- Frame of a spring-closed gripper, 1,000 a year, dry indoors. Heights are from its underside, x and y from the rod's axis.
- Cover and jaw rails are 42 x 30 mm in plan; the cover sits at 60.
- A 10 mm rod slides in a 12 x 6 bush, top at 27. Its fork, 8.4 across flats, must not turn.
- A sleeve with a 17.3 mm flange stands at 27 and brings 300 N. A 24.5 mm collar moves above it.
- Two levers, hubs 6.7 wide, enter from the narrow ends and turn on 4 x 24 pins at x ±7.8, height 10.5.
- Below: M3 rail screws at (±15, ±11.25), 2.5 mm dowels at (±9, 11.25). Sliding jaws, 13.8 wide, rise to 0.7.
- Above: M5 screws at (16.5, -9) and (-16.5, 9).
- Each broad face: M5 at x ±15.5, height 21.8; 4 mm dowels at x ±15, height 15.3.
- Each narrow face: keyhole switch groove, 5 at the mouth, 6.5 inside.

The switch grooves are straight and undercut, so I start from an extruded 6063-T6 profile, saw it to 60 mm and mill the rest. The anodised outside is 42 x 30 mm, flush with cover and rails.

A 25 mm chamber gives the collar 0.25 mm all round and leaves 2.5 mm of wall at the broad faces. The bracket's M5 threads lie outside and below it, in solid metal. A 17.5 mm recess centres the sleeve; 300 N on that floor is under 4 MPa.

The levers get a slot 7 mm wide, open at both narrow ends so that they can slide in. A keyway 8.6 mm wide in its middle holds the fork's flats to about 2° of turn each way. A channel 15.5 mm wide clears the jaws' tops. A 3 mm vent joins chamber and slot, so the moving collar doesn't pump air. Counterbores beside the pivot holes take screws whose heads overlap the pins' ends.

The part in build123d (millimetres):

```python
"""Body."""

import math
from build123d import *

PITCH = {2: 0.4, 2.5: 0.45, 3: 0.5, 4: 0.7, 5: 0.8, 6: 1.0, 8: 1.25}
TAP_DRILL = {2: 1.6, 2.5: 2.05, 3: 2.5, 4: 3.3, 5: 4.2, 6: 5.0, 8: 6.8}
DRILL_POINT = 118
TAP_ROOM = 2  # pitches of drilled hole under a blind thread
REAM_STOCK, REAM_ROOM = 0.2, 0.6  # on the diameter; drilled length under a reamer
PRESS = 0.02  # a pressed pin's hole is reamed so much under size
LEAD_IN = 0.3
EDGE = 0.2  # chamfer on the rims of body, cover and rails, and on the mounting threads
RAIL_W = 7.5
RAIL_SCREW = 3
RAIL_SCREW_X = 15
RAIL_THREAD_DEPTH = 7.5
DOWEL_D = 2.5
DOWEL_IN_BODY = 6
BACK_DOWEL_X = 9
BODY_W, BODY_T, BODY_H = 42, 30, 60
BODY_CORNER = 1
GROOVE_D, GROOVE_X, GROOVE_MOUTH, GROOVE_LIP = 6.5, 18, 5, 0.5  # keyhole for a cylinder switch
CHANNEL_W, CHANNEL_H = 15.5, 7
SLOT_W, SLOT_H = 7, 19.5
BORE_D, BORE_DEPTH = 25, 33
SLEEVE_SEAT_D = 17.5  # centres the stop sleeve, and leaves the vent open beside it
ROD_ROOM_D, ROD_ROOM_DEPTH = 11, 44
KEYWAY_W, KEYWAY_L, KEYWAY_R = 8.6, 12, 3.2  # keeps the rod from turning
VENT_D, VENT_X = 3, 8.4
MOUNT_THREAD, MOUNT_X, MOUNT_H = 5, 15.5, 21.8  # M5 to ISO 261
MOUNT_DEPTH = 7.5
LOCATOR_D, LOCATOR_X, LOCATOR_H, LOCATOR_EDGE = 4, 15, 15.3, 0.1  # H7, for ISO 8734 dowels
LOCATOR_DEPTH = 5
PIVOT_D, PIVOT_X, PIVOT_H = 4, 7.8, 10.5
KEEPER_SCREW, KEEPER_X, KEEPER_H = 3, 5.6, 14.2
KEEPER_SINK_D, KEEPER_SINK_DEPTH = 6.4, 2.4
KEEPER_THREAD_DEPTH = 6
COVER_SCREW, COVER_SCREW_X, COVER_SCREW_Y = 5, 16.5, 9
COVER_THREAD_DEPTH = 15
BUSH_D = 12
BUSH_L = 6
SLEEVE_FLANGE = 1
RAIL_Y = (BODY_T - RAIL_W) / 2
SIDES = (-1, 1)
COVER_SCREWS = [(s * COVER_SCREW_X, -s * COVER_SCREW_Y) for s in SIDES]
RAIL_SCREWS = [(sx * RAIL_SCREW_X, sy * RAIL_Y) for sy in SIDES for sx in SIDES]
DOWELS = [(s * BACK_DOWEL_X, RAIL_Y) for s in SIDES]
ON_FLOOR = (Align.CENTER, Align.CENTER, Align.MIN)


def turned(*points):
    """A solid of revolution about Z, from the corners (diameter, z) of its half section."""
    with BuildPart() as piece:
        with BuildSketch(Plane.XZ):
            with BuildLine():
                Polyline([(d / 2, z) for d, z in points], close=True)
            make_face()
        revolve(axis=Axis.Z)
    return piece.part


def point_length(d):
    return d / 2 / math.tan(math.radians(DRILL_POINT / 2))


def drill_depth(thread, depth):
    return depth + TAP_ROOM * PITCH[thread]


def tapped_hole(thread, depth):
    """A blind thread down from z = 0, with the tap drill's hole under it."""
    core, floor = TAP_DRILL[thread], drill_depth(thread, depth)
    return turned((0, 0), (thread, 0), (thread, -depth), (core, -depth), (core, -floor), (0, -floor - point_length(core)))


def ream_drill(d):
    return round(d - REAM_STOCK, 1)


def dowel_hole(d, depth, mouth=LEAD_IN):
    """A blind reamed hole down from z = 0, with the drill's hole under it."""
    core, floor = ream_drill(d), depth + REAM_ROOM
    return turned((0, 0), (d + 2 * mouth, 0), (d, -mouth), (d, -depth), (core, -depth), (core, -floor), (0, -floor - point_length(core)))


def body_section():
    """The extruded profile, with a switch groove in each narrow face."""
    with BuildSketch() as section:
        RectangleRounded(BODY_W, BODY_T, BODY_CORNER)
        with Locations([(s * GROOVE_X, 0) for s in SIDES]):
            Circle(GROOVE_D / 2, mode=Mode.SUBTRACT)
        with Locations([(s * BODY_W / 2, 0) for s in SIDES]):
            Rectangle(BODY_W - 2 * GROOVE_X, GROOVE_MOUTH, mode=Mode.SUBTRACT)
        lips = [v for v in section.vertices() if math.isclose(abs(v.X), BODY_W / 2) and abs(v.Y) < GROOVE_MOUTH]
        fillet(lips, GROOVE_LIP)
    return section.sketch


with BuildPart() as body:
    with BuildSketch():
        RectangleRounded(BODY_W, BODY_T, BODY_CORNER)
    extrude(amount=BODY_H)
    chamfer(body.edges().filter_by(Plane.XY), EDGE)
    extrude(body_section(), BODY_H, mode=Mode.INTERSECT)
    # channel over the jaws, slot for the levers, keyway for the rod
    Box(BODY_W, CHANNEL_W, CHANNEL_H, align=ON_FLOOR, mode=Mode.SUBTRACT)
    Box(BODY_W, SLOT_W, SLOT_H, align=ON_FLOOR, mode=Mode.SUBTRACT)
    with BuildSketch():
        RectangleRounded(KEYWAY_L, KEYWAY_W, KEYWAY_R)
    extrude(amount=SLOT_H, mode=Mode.SUBTRACT)
    # spring chamber, bush seat, way for the rod and vent
    floor, room = BODY_H - BORE_DEPTH, BODY_H - ROD_ROOM_DEPTH
    chamber = turned((0, BODY_H), (BORE_D + 2 * LEAD_IN, BODY_H), (BORE_D, BODY_H - LEAD_IN),
                     (BORE_D, floor + SLEEVE_FLANGE), (SLEEVE_SEAT_D, floor + SLEEVE_FLANGE), (SLEEVE_SEAT_D, floor),
                     (BUSH_D + 2 * LEAD_IN, floor), (BUSH_D, floor - LEAD_IN), (BUSH_D, floor - BUSH_L),
                     (ROD_ROOM_D, floor - BUSH_L), (ROD_ROOM_D, room), (0, room - point_length(ROD_ROOM_D)))
    add(chamber, mode=Mode.SUBTRACT)
    with Locations((VENT_X, 0)):
        Cylinder(VENT_D / 2, floor + SLEEVE_FLANGE, align=ON_FLOOR, mode=Mode.SUBTRACT)
    with Locations([(x, y, BODY_H) for x, y in COVER_SCREWS]):
        add(tapped_hole(COVER_SCREW, COVER_THREAD_DEPTH), mode=Mode.SUBTRACT)
    # the rails' screws and dowels
    with Locations([Location((x, y, 0), (180, 0, 0)) for x, y in RAIL_SCREWS]):
        add(tapped_hole(RAIL_SCREW, RAIL_THREAD_DEPTH), mode=Mode.SUBTRACT)
    with Locations([Location((x, y, 0), (180, 0, 0)) for x, y in DOWELS]):
        add(dowel_hole(DOWEL_D - PRESS, DOWEL_IN_BODY), mode=Mode.SUBTRACT)
    # both broad faces are alike
    for way in SIDES:
        face = Plane((0, way * BODY_T / 2, 0), x_dir=(-way, 0, 0), z_dir=(0, way, 0))
        with Locations(face):
            with Locations([(s * MOUNT_X, MOUNT_H) for s in SIDES]):
                add(tapped_hole(MOUNT_THREAD, MOUNT_DEPTH), mode=Mode.SUBTRACT)
                CounterSinkHole(MOUNT_THREAD / 2, MOUNT_THREAD / 2 + EDGE, MOUNT_DEPTH, 90)
            with Locations([(s * LOCATOR_X, LOCATOR_H) for s in SIDES]):
                add(dowel_hole(LOCATOR_D, LOCATOR_DEPTH, LOCATOR_EDGE), mode=Mode.SUBTRACT)
            with Locations([(s * KEEPER_X, KEEPER_H, -KEEPER_SINK_DEPTH) for s in SIDES]):
                Cylinder(KEEPER_SINK_D / 2, KEEPER_SINK_DEPTH, align=ON_FLOOR, mode=Mode.SUBTRACT)
                add(tapped_hole(KEEPER_SCREW, KEEPER_THREAD_DEPTH), mode=Mode.SUBTRACT)
    with Locations([(s * PIVOT_X, 0, PIVOT_H) for s in SIDES]):
        Cylinder(PIVOT_D / 2, BODY_T, rotation=(90, 0, 0), mode=Mode.SUBTRACT)

result = body.part
```
